Six flat acrylic Fresnel lenses, each 88.2 × 57.2 × 1.5 mm and 8 g, must be held as one panel in front of a sun-tracking box. They are bonded edge to edge, two across and three down, on a pitch of 89 × 58 mm, and sunlight passes through whatever carries them. A metal frame, 204 × 200 mm outside with an opening of 178 × 174 mm, presses from the front. Behind, on a plastic rim, are twelve spacers with 2.9 mm screws: from the centre, at y = ±93.5 with x = 0 and ±56, and at x = ±95.5 with y = 0 and ±56. Two 3 mm dowels at x = ±93.5, y = 71 fix its position, since each focus must stay within a millimetre. In the sun it may run 40 °C above its assembly temperature. Five panels a year.

Clear cast acrylic passes the light and grows with heat at the same rate as the bonded lenses, so the bond is not sheared and the panel does not bow. A sheet 2 mm thick carries the 48 g of lenses, and more thickness would only cost light.

The outline matches the frame, 204 × 200 mm, which leaves a 13 mm border for clamping.

Heat decides the holes. Over the 187 mm between dowels, 40 °C makes acrylic grow by about 0.5 mm. One dowel therefore sits in a 3.2 mm hole and fixes the panel; the other sits in a slot 4.5 mm long that leaves 0.75 mm each way. The screw holes are 4 mm, which gives 0.55 mm of play. The farthest screw, 228 mm from the fixed dowel, would need 0.64 mm if the rim stayed cold; in the sun the rim warms and grows too.

Laser cutting makes outline, holes and slot in one setting, and so keeps the lenses' datum true to the edges.

The part in CadQuery (millimetres):

```python
"""Pane. A hole and a slot set it on the dowels, and let it swell."""

import cadquery as cq

DOWEL_D = 3
SLIP_FIT = 0.2
TUB_W = 194
TUB_WALL = 2
PAD_T = 5
PIN_Y = 71
PANE_SLOT = 4.5
FRAME_W = 204
FRAME_H = 200
STRIP_W = 13
FRAME_PITCH = 56
PANE_T = 2
PANE_HOLE = 4
FRAME_HOLES = [(k * FRAME_PITCH, s * (FRAME_H - STRIP_W) / 2) for s in (-1, 1) for k in (-1, 0, 1)] + [(s * (FRAME_W - STRIP_W) / 2, k * FRAME_PITCH) for s in (-1, 1) for k in (-1, 0, 1)]
PIN_HOLES = [(s * (TUB_W - TUB_WALL - PAD_T) / 2, PIN_Y) for s in (-1, 1)]

result = (
    cq.Workplane("XY")
    .box(FRAME_W, FRAME_H, PANE_T, centered=(True, True, False))
    .faces(">Z")
    .workplane(origin=(0, 0, 0))
    .pushPoints(FRAME_HOLES)
    .hole(PANE_HOLE)
    .pushPoints(PIN_HOLES[:1])
    .hole(DOWEL_D + SLIP_FIT)
    .pushPoints(PIN_HOLES[1:])
    .slot2D(PANE_SLOT, DOWEL_D + SLIP_FIT)
    .cutThruAll()
)
```
